To tighten the track of a small robot, its rear axle housing is pushed rearward along the side plate, over a travel of 5 mm. The housing's rim is round, 91 mm in diameter and 3.2 mm thick, and lies flat on the plate. At mid travel its centre is 77.4 mm behind an M5 stud. Design the piece that works between stud and rim. A mechanic turns it with a hand key through a 40 mm hole centred on the stud, and it must hold its place while he tightens the housing's screws. The wheel, 137 mm in diameter and centred on the housing, sweeps past 4 mm off the plate. Water and grit reach it. 200 a year.

A round disc pivoted off its centre does the job with one flat part. With the pivot 3 mm off centre it moves the housing 6 mm in half a turn, enough for the 5 mm asked. On a 64 mm disc the steepest ramp is asin(3/32) = 5.4°. It holds itself at any friction above 0.095, which even a wet rim should exceed. A disc of half the diameter would double the ramp and could slip back.

I laser-cut it from 3.04 mm 5052 sheet, which leaves almost 1 mm to the wheel, then tumble and hard anodise it so that the rim doesn't wear it. A 6.2 mm hexagon, 11 mm from the stud, takes a 6 mm key and stays inside the access hole. The wheel covers that hole from 9 mm behind the stud, so the disc is fitted with its hexagon straight ahead of the stud at mid travel; the key then clears the wheel through the whole half turn. The disc also has three 16 mm holes.

CAD program (CadQuery, mm):

```python
"""Tension cam."""

import math

import cadquery as cq

CAM_D, CAM_THROW, CAM_T, CAM_KEY = 64, 3, 3.04, (-11, 6.2)  # its key hole: place and flats


def make_tension_cam():
    """Turned by a 6 mm key, it pushes the rear housing's brim back; its ramp of at most 5.4 degrees locks itself. The origin is its pivot."""
    x, flats = CAM_KEY
    cam = (
        cq.Workplane("XY", origin=(0, CAM_THROW, 0))
        .circle(CAM_D / 2)
        .polarArray(19, -90, 180, 3)
        .circle(8)
        .extrude(CAM_T)
    )
    key_hole = (
        cq.Workplane("XY", origin=(x, 0, 0))
        .polygon(6, flats / math.cos(math.pi / 6))
        .extrude(CAM_T)
    )
    pivot_hole = cq.Workplane("XY").circle(5.2 / 2).extrude(CAM_T)
    return cam.cut(key_hole).cut(pivot_hole)


result = make_tension_cam()
```
